Two of these, alike and 25 mm apart, carry a robot finger above its base, and a ball of 40 to 70 mm rests on them while the finger closes on it. Two are needed in all.

Datum: the base's top and the upright's left front corner; x right, y back, z up, in mm.
- Base: M3 studs at (10.5, 9.5) and (18, 13) in x, y. A grommet stands behind y 18.5; its rim, 1.5 high, reaches back to 0.5 mm behind the rear piece's front face, under the fold at x 14. A post, 6 across and 22 high, stands under the rear piece's arm, at (−40.5, 1.5) in x, y from that piece's own corner.
- Finger block between the pair: M3 screws at (21.5, 53) and (6.5, 45) in x, z.
- Two tie spacers, M2: (8, 6.5) and (−19.5, 15.5) in x, z.
- The knuckle's axis is at (14, 75). The finger closes to the left; its end joint, 9.8 in radius, comes down to (−38, 46).
- A 15 N knock along y at the fingertip pushes or pulls each piece by about 100 N along z.

The part is an upright with a foot, so one laser-cut blank with one fold makes it. Both pieces have the same shape and the same fold.

An arm runs left from the upright to x −44, and the ball lies on the pair's edges. Its top rises from 33 to 35 mm. Under the end joint it stands at 34.7, and the joint's rim comes down to 36.2, so 1.5 mm remains.

The foot folds back and ends at y 17, short of the grommet. At 100 N the nearer stud acts 8.5 mm from the upright's middle. On a foot 14.5 mm wide and 2 mm thick, that is 0.85 N m over 9.7 mm³, or 88 MPa; 5052-H32 yields at about 190.

The lower spacer's hole begins only 1.3 mm above the bend and would be pulled out of shape by folding, so the spacers' holes are drilled afterwards.

CAD program (FreeCAD, mm):

```python
"""Bracket."""

import math

import FreeCAD as App
import Part
from FreeCAD import Vector

BLOCK_SCREWS = [(-22, 7.5), (-30, -7.5)]
CLEAR_M3 = 3.4
BRACKET_T = 2
BRACKET_W = 14.5
SPACERS = [(8, 6.5), (-19.5, 15.5)]
BRACKET_LOWER = [(-24, 21, 2), (-24, 11.5, 5), (-16, 11.5, 1), (-16, 16, 1), (0, 16, 3), (0, 4, 0), (BRACKET_W, 4, 0), (20.5, 8.5, 8)]
BRACKET_UPPER = [(30.5, 20, 8), (30.5, 59, 2), (-2.5, 59, 2), (-2.5, 33, 4), (-44, 35, 2), (-44, 27, 2)]
BRACKET_FOOT, BRACKET_STUDS = [(BRACKET_W, 7), (22, 9), (22, 17), (7, 17), (0, 7)], [(10.5, 9.5), (18, 13)]
CLEAR_M2 = 2.4
KNUCKLE_AT = (14, 75)
BRACKET_SCREWS = [(KNUCKLE_AT[0] + z, KNUCKLE_AT[1] + x) for x, z in BLOCK_SCREWS]


def bracket_outline():
    """The upright of a bracket, above its bend, with the holes for the knuckle block."""
    corners = BRACKET_LOWER + BRACKET_UPPER
    points = [Vector(x, 0, z) for x, z, radius in corners]
    arcs = []
    for i, (x, z, radius) in enumerate(corners):
        corner = points[i]
        if radius:
            back = (points[i - 1] - corner).normalize()
            ahead = (points[(i + 1) % len(points)] - corner).normalize()
            half = back.getAngle(ahead) / 2
            reach = radius / math.tan(half)
            middle = (back + ahead).normalize() * (radius / math.sin(half) - radius)
            arcs.append((corner + back * reach, corner + middle, corner + ahead * reach))
        else:
            arcs.append((corner,))
    edges = []
    for i, arc in enumerate(arcs):
        edges.append(Part.makeLine(arcs[i - 1][-1], arc[0]))
        if len(arc) == 3:
            edges.append(Part.Arc(*arc).toShape())
    outline = Part.Face(Part.Wire(edges))
    for x, z in BRACKET_SCREWS:
        circle = Part.makeCircle(CLEAR_M3 / 2, Vector(x, 0, z), Vector(0, 1, 0))
        outline = outline.cut(Part.Face(Part.Wire(circle)))
    return outline.Faces[0]


bend = 2 * BRACKET_T

upright = bracket_outline().extrude(Vector(0, BRACKET_T, 0))
for x, z in SPACERS:
    upright = upright.cut(Part.makeCylinder(CLEAR_M2 / 2, BRACKET_T + 2, Vector(x, -1, z), Vector(0, 1, 0)))

section = Part.makePlane(BRACKET_W, BRACKET_T, Vector(0, 0, bend))
elbow = section.revolve(Vector(0, bend, bend), Vector(1, 0, 0), 90)

corners = [(0, bend), (BRACKET_W, bend)] + BRACKET_FOOT
outline = Part.makePolygon([Vector(x, y, 0) for x, y in corners + corners[:1]])
foot = Part.Face(outline).extrude(Vector(0, 0, BRACKET_T))
for x, y in BRACKET_STUDS:
    foot = foot.cut(Part.makeCylinder(CLEAR_M3 / 2, BRACKET_T + 2, Vector(x, y, -1)))

result = upright.multiFuse([elbow, foot]).removeSplitter()
Part.show(result)
```
